This plate carries a robot's battery and electronics as one unit that is built on the bench. Datum: middle of the tub, x right, y forward.

It rests on four M4 standoffs at (±84, ±119), 5 mm above the floor. It goes in through an opening of x ±139 for y −164 to 129 and x ±107 for y −214 to −164.

On it: a 3.4 kg battery, 140 × 210 mm, in the middle, in a tray, with M4 strap screws at (±84, 0). Two boards 90 × 46 at (±48, −186) and one 60 × 90 at (107, 67), each with M3 holes 4.5 mm in from its edges. Five units with two M3 screws along y, as x, middle y, pitch: 110, −79, 56; 114, −12, 56; −113, −68, 70; −113, 3, 38; −113, 72, 50.

All screws are driven from above. Dry inside. 20 a year.

Nobody can hold a nut in the 5 mm under the plate, so every thread is pressed in: twelve M3 standoffs for the boards, ten M3 nuts for the units and two M4 nuts for the strap. Sheet 2 mm thick holds them, and 5052 keeps it light. It is laser-cut and stays flat.

The outline lies 1.5 mm to the right of the tub's middle, for the sake of two standoffs: the outer ones of the 60 × 90 board, at x = 132.5. An M3 standoff needs about 6 mm from its centre to the edge, or the edge bulges and the grip suffers. A centred outline would leave 4.5 mm; this one leaves 6 mm.

The outline follows the opening: 274 mm wide, and 194 mm wide at the rear, where the opening narrows. Held 1.5 mm to the left, the plate goes in with 2 mm free at each side, and then moves right onto its standoffs; lowered straight, it still has 0.5 mm free at the right. It is 337 mm long, with 3 mm free at each end.

Under the battery I cut a 100 × 170 mm window, which saves about 90 g and leaves a ledge 20 mm wide all round for the tray. The side strips are 85.5 mm wide on the left and 88.5 mm on the right. Half the battery, 17 N over 238 mm, bends each with 0.5 N m, or about 9 MPa, and it sags under 1 mm.

CAD program (build123d, mm):

```python
"""Board plate."""

from build123d import *

M4_CLEAR = 4.5
CLINCH_HOLE = {3: 4.2, 4: 5.4, 5: 6.4}  # self-clinching nuts
STANDOFF_HOLE = {3: 4.2, 4: 7.1}  # self-clinching standoffs
TUB_T = 3
RIM_LAND = 18  # width of the tub's sealing rim
LID_SEAM = 150
OPENING_FRONT = LID_SEAM - TUB_T - RIM_LAND  # the rim has a bar under the seam
CHASSIS_Z = 46
CHASSIS_T = 2
STANDOFF_H = 8
PCB_Z = CHASSIS_Z + STANDOFF_H
CHASSIS_FIXINGS = [(a * 84, b * 119) for a in (1, -1) for b in (1, -1)]
BATTERY = (140, 210, 85)
STRAP_SCREW_X = 84
CONVERTER_PITCH = 56
CONVERTER_AT = (110, -79)
CHOPPER_PITCH = 56
CHOPPER_AT = (114, -12)
STRIP_PITCH = 70
STRIP_AT = (-113, -68)
RELAY_PITCH = 38
RELAY_AT = (-113, 3)
FUSE_PITCH = 50
FUSE_AT = (-113, 72)
UNITS = [(CONVERTER_AT, CONVERTER_PITCH), (STRIP_AT, STRIP_PITCH), (RELAY_AT, RELAY_PITCH), (FUSE_AT, FUSE_PITCH), (CHOPPER_AT, CHOPPER_PITCH)]
PCB_INSET = 4.5
DRIVER, DRIVER_AT = (90, 46), (48, -186)  # one for each side
CONTROLLER, CONTROLLER_AT = (60, 90), (107, 67)
PLATE_SHIFT = 1.5  # outline to the right, which puts the controller's outer standoffs 6 mm from the edge
SIDES = (1, -1)
CUT = Mode.SUBTRACT


def holes(places, d, depth):
    """Flat-bottomed holes that sink from the places."""
    with Locations(*places):
        Cylinder(d / 2, depth, align=(Align.CENTER, Align.CENTER, Align.MAX), mode=CUT)


def level(points, z):
    return [(x, y, z) for x, y in points]


def corners(size, inset=PCB_INSET):
    return [(a * (size[0] / 2 - inset), b * (size[1] / 2 - inset)) for a in SIDES for b in SIDES]


def outline(points, plane=Plane.XY, radius=0):
    """A sketch through the points, with rounded corners if a radius is given."""
    with BuildSketch(plane) as sketch:
        with BuildLine():
            Polyline(*points, close=True)
        make_face()
        if radius:
            fillet(sketch.vertices(), radius)
    return sketch.sketch


def rounded(size, radius, plane=Plane.XY):
    with BuildSketch(plane) as sketch:
        RectangleRounded(size[0], size[1], radius)
    return sketch.sketch


def inset(size, by):
    return (size[0] - 2 * by, size[1] - 2 * by)


def mirrored(points):
    """A half outline on +x, closed by its mirror image."""
    return points + [(-x, y) for x, y in reversed(points)]


DRIVERS = [Pos(s * DRIVER_AT[0], DRIVER_AT[1], PCB_Z) * Rot(0, 0, 180) for s in SIDES]
CONTROLLER_PLACE = Pos(*CONTROLLER_AT, PCB_Z)
PCB_FIXINGS = [((place * Pos(x, y)).position.X, (place * Pos(x, y)).position.Y)
               for place, size in [(DRIVERS[0], DRIVER), (DRIVERS[1], DRIVER), (CONTROLLER_PLACE, CONTROLLER)] for x, y in corners(size)]
UNIT_FIXINGS = [(x, y + s * pitch / 2) for (x, y), pitch in UNITS for s in SIDES]
STRAP_FIXINGS = [(s * STRAP_SCREW_X, 0) for s in SIDES]

with BuildPart() as part:
    half = [(97, -211), (97, -150), (137, -122), (137, OPENING_FRONT - 3)]
    extrude(outline([(x + PLATE_SHIFT, y) for x, y in mirrored(half)], radius=6), CHASSIS_T)
    extrude(rounded(inset(BATTERY, 20), 10), CHASSIS_T, mode=CUT)  # window under the battery's tray
    holes(level(CHASSIS_FIXINGS, CHASSIS_T), M4_CLEAR, CHASSIS_T)
    holes(level(PCB_FIXINGS, CHASSIS_T), STANDOFF_HOLE[3], CHASSIS_T)
    holes(level(UNIT_FIXINGS, CHASSIS_T), CLINCH_HOLE[3], CHASSIS_T)
    holes(level(STRAP_FIXINGS, CHASSIS_T), CLINCH_HOLE[4], CHASSIS_T)

result = part.part
```
